One plate holds 88 small air cylinders behind a keyboard, and everything else in the finger bank is fixed to it.

Heights from the fingers' pivot, which lies 54 mm ahead of the plate's front; y from the keyboard's middle.
- Cylinders: shoulder 15 mm on the rear; nose M12 × 1.25, 12 mm long; nut 18 mm across flats, 6 mm thick. 52 at −51, pitch 23.5 mm; 36 at −107, at the black keys.
- 15 pivot hangers, between E–F and B–C: M4 at −14 and +3, 4 mm dowel at −5.5.
- Six ribs behind: M6 pairs 16 mm apart at −29; y = ±129, ±364, ±587.5.
- Stop ledge in front: M4 at −26; y = ±94, ±305.5, ±540.5.
- Cover rests on the top edge, at +9.
- End plates: M4 at −12 and +2. A bracket on the bass end: M4 at −131 and −113.
- One M4 earth point.
- Each cylinder pulls up to 32 N, 30 at once in the widest chord.
- Ten a year.

The short nose is the puzzle. It is 12 mm long and its nut needs 6 mm, so only 6 mm can be left for the plate. A 6 mm plate would be limp over 1.2 m and too thin for threads in its ends.

So I take 12 mm aluminium flat bar, 1,231 × 148 mm, and mill a channel along each row that leaves a 6 mm web. Nose and nut then end flush with the front face. The channels are 26 mm wide, so a socket fits over the 18 mm nut. Between them the plate keeps its full 12 mm, and M4 threads fit in its end faces.

The holes are a plain 12.2 mm, so a cylinder slips in from behind with its air elbow pointing down, and the nut draws its shoulder up.

Channels and front holes are cut in one set-up, which keeps the cylinders in line with the reamed dowel holes that place the hangers. Screws for hangers and ribs are countersunk, so nothing stands in the way of fingers or cylinders.

The part in CadQuery (millimetres):

```python
"""Cylinder plate, drawn in its place: x toward the keys, y toward the bass, z up from the floor. The fingers' pivot, the datum for heights, lies at x = 656, z = 803."""

import cadquery as cq

EDGE_BREAK = 0.3  # on the cut edges that a hand or a tube meets
KEY_PITCH = 23.5
SHARPS = {1: 2.3, 3: -2.3, 6: 3.4, 8: 0, 10: -3.4}  # keyboard to DIN 8995: how far each black key lies toward the bass from the line between its white keys
PIVOT = (656, 803)
WHITE_TAIL, BLACK_TAIL = 51, 107
NOSE_HOLE, NOSE_WEB, NUT_CHANNEL = 12.2, 6, 26  # the nose nuts lie in a channel, wide enough for their socket
PLATE_X = (590, 602)
PLATE_Z = (664, 812)
BANK_HALF = 615.5
END_ROWS = (791, 805)
HANGER_Z = 784
HANGER_ROWS = (789, 806)
HANGER_DOWEL = 797.5
LEDGE = (12, 8)
FELT_T = 3
RIB_SCREW = (573, 774)
RIB_PAIR = (-8, 8)
RIBS = [KEY_PITCH * k for k in (-25, -15.5, -5.5, 5.5, 15.5, 25)]
LEDGE_SCREWS = [KEY_PITCH * k for k in (-23, -13, -4, 4, 13, 23)]
BANK_STOP_ROWS = (672, 690)
BANK_EARTH = (3 * KEY_PITCH, 673)
PITCH = {2: 0.4, 3: 0.5, 4: 0.7, 5: 0.8, 6: 1, 8: 1.25, 10: 1.5}  # ISO metric coarse
CLEAR = {2: 2.4, 3: 3.4, 4: 4.5, 5: 5.5, 6: 6.6, 8: 9, 10: 11}  # ISO 273, medium
SUNK = 2.24  # ISO 10642: head over thread


def blind_tap(x, z, hand, d, depth):
    """A tapped hole into the plate's end, with its core drilled deeper than the thread."""
    pitch = PITCH[d]
    core = round(d - pitch, 1) / 2
    drilled = depth + 3 * pitch
    profile = [(0, 0), (d / 2, 0), (d / 2, depth), (core, depth), (core, drilled), (0, drilled + 0.6 * core)]
    return (
        cq.Workplane("XY", origin=(x, hand * BANK_HALF, z))
        .polyline([(r, -hand * t) for r, t in profile])
        .close()
        .revolve(360, (0, 0, 0), (0, 1, 0))
    )


NOTES, whites = [], 0  # each note's step, y and finger tail
for number in range(21, 109):  # MIDI, A0 to C8
    step = number % 12
    sharp = step in SHARPS
    NOTES.append((step, (25.5 - whites + sharp / 2) * KEY_PITCH + SHARPS.get(step, 0), BLACK_TAIL if sharp else WHITE_TAIL))
    whites += not sharp
HANGERS = [y - KEY_PITCH / 2 for step, y, _ in NOTES if step in (4, 11)]  # between E and F, and between B and C
PLATE_MID = sum(PLATE_X) / 2
LEDGE_Z = HANGER_Z - FELT_T - LEDGE[1] / 2

back, front = PLATE_X
front_plane = cq.Workplane("YZ", origin=(front, 0, 0))
web_plane = cq.Workplane("YZ", origin=(back + NOSE_WEB, 0, 0))
back_plane = cq.Workplane("ZY", origin=(back, 0, 0))  # local x is z, local y is y

plate = (
    cq.Workplane("XY", origin=(back, -BANK_HALF, PLATE_Z[0]))
    .box(front - back, 2 * BANK_HALF, PLATE_Z[1] - PLATE_Z[0], centered=False)
    .faces("<X or >X")
    .edges()
    .chamfer(EDGE_BREAK)
)

for tail in (WHITE_TAIL, BLACK_TAIL):
    row, z = [y for _, y, t in NOTES if t == tail], PIVOT[1] - tail
    plate = (
        plate.copyWorkplane(front_plane)
        .pushPoints([((row[0] + row[-1]) / 2, z)])
        .slot2D(row[0] - row[-1] + NUT_CHANNEL, NUT_CHANNEL)
        .cutBlind(back + NOSE_WEB - front)
        .copyWorkplane(web_plane)
        .pushPoints([(y, z) for y in row])
        .cskHole(NOSE_HOLE, NOSE_HOLE + 0.6, 90)
    )

plate = (
    plate.copyWorkplane(front_plane)
    .pushPoints([BANK_EARTH] + [(y, HANGER_DOWEL) for y in HANGERS])
    .hole(4)
    .copyWorkplane(front_plane)
    .pushPoints([(y, LEDGE_Z) for y in LEDGE_SCREWS])
    .hole(CLEAR[4])
    .copyWorkplane(front_plane)
    .pushPoints([(y + v, RIB_SCREW[1]) for y in RIBS for v in RIB_PAIR])
    .cskHole(CLEAR[6], 6 * SUNK, 90)
    .copyWorkplane(back_plane)
    .pushPoints([(z, y) for y in HANGERS for z in HANGER_ROWS])
    .cskHole(CLEAR[4], 4 * SUNK, 90)
)

for hand in (-1, 1):
    for z in END_ROWS + BANK_STOP_ROWS * (hand > 0):
        plate = plate.cut(blind_tap(PLATE_MID, z, hand, 4, 10))

result = plate
```
